A closed filter cartridge for welding glasses needs its front shell. Datum: centre of the shell's front face; y rearward, z up.

- Outline 108 x 51 mm, to fit the glasses' pocket. The back closes it at y 6, with end lips that fill 105.2 x 48.6 mm.
- Glass stack 97 x 37 x 4 mm, centred at z -5.5, bonded in with its front at y 1. View at least 80 x 30 mm.
- On the line z 19.5: a solar strip 55 x 8 x 1.1 mm at the middle, facing forward; a board 83 x 9.5 x 0.8 mm with its front at y 2.5 and 1.6 mm holes at x ±28.9; coin cells 9.5 x 2.7 mm at x ±47.3, front at y 2.5, hung on thin tabs.
- Sensors on the board's front at x ±33.5 need openings of 6 mm or more, with no light from inside.
- A cover plate lies on the front; 100 N on it for 10 s passes into shell and glass.
- 100,000 a year.

The shell is a shallow tray full of locating ribs, so it is moulded in ABS in a two-plate tool, everything along the pull. Walls are 1 mm, 1.2 mm at the ends, with 1 degree of draft outside. The ribs, the sensors' walls and all else that stands on the floor have 0.5 degree a side, thinning towards their tips; with straight sides they would drag in the tool, as the shell shrinks onto the core between them.

A 90 x 34 mm window leaves a bonding ledge 1.5 mm wide above and below the view and 3.5 mm at its ends. Ribs 2.8 mm high keep the glass in place with 0.5 mm of room.

The solar strip lies behind a 53 x 6.5 mm aperture, and each sensor behind a 6.6 mm hole. Two walls beside each sensor, 1.5 mm high, carry the board and shut out inside light from the sides. Spigots of 1.2 mm locate it in its 1.6 mm holes. Along the board's long edges, slits of 0.26 mm below and 0.19 mm above would still let inside light reach the sensors, which the brief forbids. So two ledges 1.5 mm high join each pair of walls under those edges, one along the rib below and one along the shell's wall above. They reach 0.7 mm under the board, more than its 0.2 mm of play on the spigots. Under each cell a rib stops 0.2 mm short, so that a knock lands on the rib and not on the tabs.

The inside corners are sharp, which is the weak spot under the 100 N.

The part in CadQuery (millimetres):

```python
"""Case front."""

import cadquery as cq

DRAFT = 1
RIB_DRAFT = 0.5  # a side, on all that stands on the floor
CASE_W, CASE_H, CASE_R = 108, 51, 1.5  # standard 2 x 4 1/4 inch filter and cover plate
CASE_T = 7
CASE_WALL = 1
VIEW_W, VIEW_H, VIEW_Z = 90, 34, -5.5
GLASS_W, GLASS_H, GLASS_ROOM = 97, 37, 0.5
RIB_T = 1
END_T = 1.2
RIB_H = 2.8
CASE_PLAY = 0.2  # under the cells, and spare width between each sensor's walls
STRIP_Z = 19.5  # line of solar strip, sensors, board and cells
APERTURE_L, APERTURE_W = 53, 6.5
SENSOR_X, SENSOR_HOLE = 33.5, 6.6  # each sensor looks out over 60 degrees to every side
BOARD_W = 9.5
LEDGE_W = 1.5  # centred on the board's long edges, and partly sunk in the rib or the shell's wall
BOARD_T = 0.8
BOARD_Y = 2.5
POST_X = 28.9
POST_D = 2.2
SPIGOT_D = 1.2
CELL_X = 47.3
LID_Y = CASE_T - CASE_WALL
CELL_RIB_X, CELL_RIB_L = CELL_X + 1.5, 6


def depth(y):
    """The upright workplane at y; a negative extrusion goes to the rear."""
    return cq.Workplane("XZ", origin=(0, y, 0))


def case_body(part=0, front=0):
    """The solid case; part: how much of the rim is taken off, 1 for the room inside."""
    outline = (
        cq.Sketch()
        .rect(CASE_W - 2 * part * END_T, CASE_H - 2 * part * CASE_WALL)
        .vertices()
        .fillet(CASE_R - part * CASE_WALL)
    )
    return depth(LID_Y).placeSketch(outline).extrude(LID_Y - front, taper=DRAFT)


fence_x, divider_z = GLASS_W / 2 + GLASS_ROOM + END_T / 2, VIEW_Z + GLASS_H / 2 + GLASS_ROOM + RIB_T / 2
sensors = [(SENSOR_X, STRIP_Z), (-SENSOR_X, STRIP_Z)]
posts = [(POST_X, STRIP_Z), (-POST_X, STRIP_Z)]

case = case_body().cut(case_body(1, CASE_WALL))

# ribs round the glass
divider = depth(CASE_WALL).center(0, divider_z).rect(CASE_W - CASE_WALL, RIB_T).extrude(-RIB_H, taper=RIB_DRAFT)
fences = (
    depth(CASE_WALL)
    .pushPoints([(fence_x, VIEW_Z), (-fence_x, VIEW_Z)])
    .rect(END_T, GLASS_H - 4)
    .extrude(-RIB_H, taper=RIB_DRAFT)
)
case = case.union(divider).union(fences)

# ribs that take the cells' weight off their tabs in a knock
cell_ribs = (
    depth(CASE_WALL)
    .pushPoints([(CELL_RIB_X, STRIP_Z), (-CELL_RIB_X, STRIP_Z)])
    .rect(END_T, CELL_RIB_L)
    .extrude(-(BOARD_Y - CASE_PLAY - CASE_WALL), taper=RIB_DRAFT)
)
case = case.union(cell_ribs)

# walls on both sides of each sensor, which the board lies on; the inner ones carry its spigots
wall_dx = (SENSOR_HOLE + END_T + CASE_PLAY) / 2
sensor_walls = (
    depth(CASE_WALL)
    .pushPoints([(x + dx, z) for x, z in sensors for dx in (-wall_dx, wall_dx)])
    .rect(END_T, BOARD_W + RIB_T)
    .extrude(-(BOARD_Y - CASE_WALL), taper=RIB_DRAFT)
)
board_posts = depth(CASE_WALL).pushPoints(posts).circle(POST_D / 2).extrude(-(BOARD_Y - CASE_WALL), taper=RIB_DRAFT)
spigots = depth(BOARD_Y).pushPoints(posts).circle(SPIGOT_D / 2).extrude(-BOARD_T, taper=RIB_DRAFT)
case = case.union(sensor_walls).union(board_posts).union(spigots)

# ledges between each sensor's walls, which shut the slits along the board's long edges
ledges = (
    depth(CASE_WALL)
    .pushPoints([(x, z + dz) for x, z in sensors for dz in (-BOARD_W / 2, BOARD_W / 2)])
    .rect(2 * wall_dx, LEDGE_W)
    .extrude(-(BOARD_Y - CASE_WALL), taper=RIB_DRAFT)
)
case = case.union(ledges)

view = depth(0).center(0, VIEW_Z).rect(VIEW_W, VIEW_H).extrude(-CASE_WALL).edges("|Y").fillet(CASE_R)
aperture = (
    depth(0).center(0, STRIP_Z).rect(APERTURE_L, APERTURE_W).extrude(-CASE_WALL).edges("|Y").fillet(0.5)
)
sensor_holes = depth(0).pushPoints(sensors).circle(SENSOR_HOLE / 2).extrude(-CASE_WALL)

result = case.cut(view).cut(aperture).cut(sensor_holes)
```
